Pilots connect their pushrods to a servo through this lever, and often drill or trim it. It fits a 23-tooth spline, 5.8 mm over the tips and 5.2 mm at the roots, that stands 3.4 mm tall with its top 0.5 mm plain. It must sit without play, held by a 2.6 mm centre screw whose head is 5.6 mm across. Linkage pins are 1.3 mm thick, and users want a choice of radii from 8 to 12.5 mm, in two directions at right angles. The servo stalls at 0.64 N m, which is 51 N at the longest radius and 80 N at the shortest. The horn sweeps freely inside a 34 mm circle above the case. One goes on each of 50,000 servos a year.

Unfilled PA6 drills and trims cleanly and gives a little on the spline, so the horn is moulded in it with the spline 0.04 mm tight.

Two long arms carry holes at 10 and 12.5 mm, and two short ones at 8 and 10.5 mm, all 1.4 mm across. Each arm keeps one edge parallel to its holes and widens along the other toward the hub, where bending is greatest. The worst case is a short arm's outer hole: 61 N × 6.2 mm on a section 6.3 × 2 mm gives 29 MPa where the arm leaves the hub. Moist nylon yields near 40 MPa.

The 8.6 mm hub lifts the arms 2.7 mm. Torque spreads over the spline: 233 N on 23 teeth, 0.3 mm deep and engaged for about 2.4 mm, is 14 MPa. The bore stops at the shaft's end, so the screw clamps 1.3 mm of nylon onto it. A low ring surrounds the screw's head.

The part in build123d (millimetres):

```python
"""Horn."""

import math
from build123d import *

SHORT_DRAFT = 1  # on short walls, ribs and bosses
ROOT_R = 0.35  # in inside corners
SPLINE_GRIP = 0.04  # a horn pushes on tight
SPLINE_TEETH, SPLINE_D, SPLINE_ROOT_D = 23, 5.8, 5.2  # JR 23-tooth servo spline
SPLINE_L = 3.4
HORN_HUB_D, HORN_HUB_H, HORN_T = 8.6, 2.7, 2
HORN_RING_D, HORN_RING_BORE, HORN_RING_H = 7.6, 6, 1
HORN_CENTRE_R, HORN_TIP_R, HORN_HOLE_D = 5.2, 2.4, 1.4
LONG_HOLES, LONG_ROOT, LONG_KNEE = (10, 12.5), 4.8, 5.6  # hole radii; offset and length of the wide edge
SHORT_HOLES, SHORT_ROOT, SHORT_KNEE = (8, 10.5), 3.9, 6.5
HORN_SCREW_CLEAR = 2.9


def polar(radius, angle):
    return radius * math.cos(math.radians(angle)), radius * math.sin(math.radians(angle))


UP = (Align.CENTER, Align.CENTER, Align.MIN)


def level(z):
    return Plane.XY.offset(z)


def drafted(sketch, height, angle, end_r=0):
    """Each face of a level sketch extruded up (or down, if height is negative), its sides leaning in by angle and its far end rounded."""
    prisms = []
    for face in sketch.faces():
        with BuildPart() as prism:
            extrude(face, amount=height, dir=(0, 0, 1))
            sides = [f for f in prism.faces() if abs(f.normal_at().Z) < 0.5]
            draft(sides, Plane(face.center(), z_dir=(0, 0, height)), angle)
            if end_r:
                fillet(prism.edges().group_by(Axis.Z)[-1 if height > 0 else 0], end_r)
        prisms.append(prism.part)
    return prisms


def spline_sketch(grip, z):
    """JR 23-tooth serration, closed by grip on the diameter."""
    step = 360 / SPLINE_TEETH
    tooth = ((SPLINE_ROOT_D, -0.38), (SPLINE_D, -0.13), (SPLINE_D, 0.13), (SPLINE_ROOT_D, 0.38))
    with BuildSketch(level(z)) as spline:
        Polygon(*(polar((d - grip) / 2, 90 + (k + f) * step) for k in range(SPLINE_TEETH) for d, f in tooth), align=None)
    return spline.sketch


def rims(part, z, radius):
    """The circular edges of that radius at height z."""
    return [e for e in part.edges().filter_by(GeomType.CIRCLE) if abs(e.arc_center.Z - z) < 0.01 and abs(e.radius - radius) < 0.04]


def arm_sketch(tip, root, knee):
    """A pair of arms along x: one edge runs parallel to the holes, the other tapers from a knee to the tip."""
    reach = math.hypot(tip - knee, root)
    touch = math.degrees(math.atan2(root, knee - tip) - math.acos(HORN_TIP_R / reach))
    x, y = polar(HORN_TIP_R, touch)
    with BuildSketch() as arms:
        with BuildLine() as half:
            Polyline((0, root), (knee, root), (tip + x, y))
            ThreePointArc((tip + x, y), (tip + HORN_TIP_R, 0), (tip, -HORN_TIP_R))
            Line((tip, -HORN_TIP_R), (0, -HORN_TIP_R))
            mirror(half.edges(), about=Plane.YZ)
        make_face()
    return arms.sketch


def make_splined_horn(plate, holes):
    """A plate with pushrod holes on the hub that fits the output spline."""
    top = HORN_HUB_H + HORN_T
    with BuildPart() as horn:
        add(drafted(plate, HORN_T, SHORT_DRAFT, 0.3))
        Cone(HORN_HUB_D / 2 - 0.3, HORN_HUB_D / 2, HORN_HUB_H, align=UP)
        with Locations((0, 0, top)):
            Cone(HORN_RING_D / 2 + 0.15, HORN_RING_D / 2, HORN_RING_H, align=UP)
            Cone(HORN_RING_BORE / 2 - 0.1, HORN_RING_BORE / 2, HORN_RING_H, align=UP, mode=Mode.SUBTRACT)
        fillet(horn.edges().group_by(Axis.Z)[-1] + rims(horn.part, top, HORN_RING_D / 2 + 0.15), 0.3)
        fillet(rims(horn.part, HORN_HUB_H, HORN_HUB_D / 2), ROOT_R)
        extrude(spline_sketch(SPLINE_GRIP, 0), amount=SPLINE_L, dir=(0, 0, 1), mode=Mode.SUBTRACT)
        Cone(SPLINE_D / 2 + 0.15, SPLINE_ROOT_D / 2 - 0.05, 0.5, align=UP, mode=Mode.SUBTRACT)
        Cylinder(HORN_SCREW_CLEAR / 2, top, align=UP, mode=Mode.SUBTRACT)
        with Locations(*holes):
            Cylinder(HORN_HOLE_D / 2, top, align=UP, mode=Mode.SUBTRACT)
    return horn.part


with BuildSketch(level(HORN_HUB_H)) as plate:
    Circle(HORN_CENTRE_R)
    add(arm_sketch(LONG_HOLES[-1], LONG_ROOT, LONG_KNEE))
    add(arm_sketch(SHORT_HOLES[-1], SHORT_ROOT, SHORT_KNEE), rotation=90)
    fillet([v for v in plate.vertices() if HORN_CENTRE_R - 0.8 < math.hypot(v.X, v.Y) < LONG_KNEE + 1], 0.8)
holes = [polar(r, a) for radii, angles in ((LONG_HOLES, (0, 180)), (SHORT_HOLES, (90, 270))) for r in radii for a in angles]

result = make_splined_horn(plate.sketch, holes)
```
